- Hangs a small flat motor between two cast posts and lets the belt be tightened.
- Datum: motor axis; y points along the belt to the driven pulley.
- Motor: 45 mm diameter, below the bracket. Its 16 mm boss stands 2 mm above its face. Three M3 threads on a 36 mm circle at 90°, 210° and 330°.
- Posts: 15 mm diameter, level with the motor's face, M4 threads at (±37, 0).
- Belt adjustment: 3 mm each way in y.
- A rotating counterweight sweeps to 32 mm from the motor axis on the +y side.
- The motor's pulley starts 2.5 mm above the motor's face.
- Belt pull about 30 N (estimate); motor 0.14 kg.
- Indoors, warm. Yearly need: 3,000.

The posts are level with the motor's face, so a flat plate bridges them and no bend is needed. I laser cut it from 2 mm DC01 steel and zinc plate it. Two millimetres matches the boss and stays 0.5 mm under the pulley.

The plate is 90 × 46 mm with R8 corners. Its edge lies 23 mm from the axis, or 26 mm with the slots fully used, so it clears the counterweight by 6 mm.

A 16.5 mm hole takes the boss, and three 3.4 mm holes take the motor's screws. Over each post is a slot 4.5 mm wide with 6 mm between its end centres, which gives the 3 mm each way. The belt's pull acts along the slots, so the friction of the two M4 screws holds the setting.

The model, in OpenSCAD:

```openscad
// Motor bracket.

$fn = 96;

MOTOR_PCD = 36;
MOTOR_BOSS = 16;
BRACKET_L = 90;
BRACKET_W = 46;
BRACKET_T = 2;
POST_X = 37;
TENSION = 3;
M3_CLEAR = 3.4;
M4_CLEAR = 4.5;
CORNER_R = 8;

module tension_slot() {
    hull()
        for (y = [-TENSION, TENSION])
            translate([0, y]) circle(d = M4_CLEAR);
}

module bracket() {
    linear_extrude(BRACKET_T)
        difference() {
            offset(r = CORNER_R)
                square([BRACKET_L - 2 * CORNER_R, BRACKET_W - 2 * CORNER_R], center = true);
            circle(r = MOTOR_BOSS / 2 + 0.25);
            for (a = [90, 210, 330])
                rotate(a) translate([MOTOR_PCD / 2, 0]) circle(d = M3_CLEAR);
            for (x = [-POST_X, POST_X])
                translate([x, 0]) tension_slot();
        }
}

bracket();
```
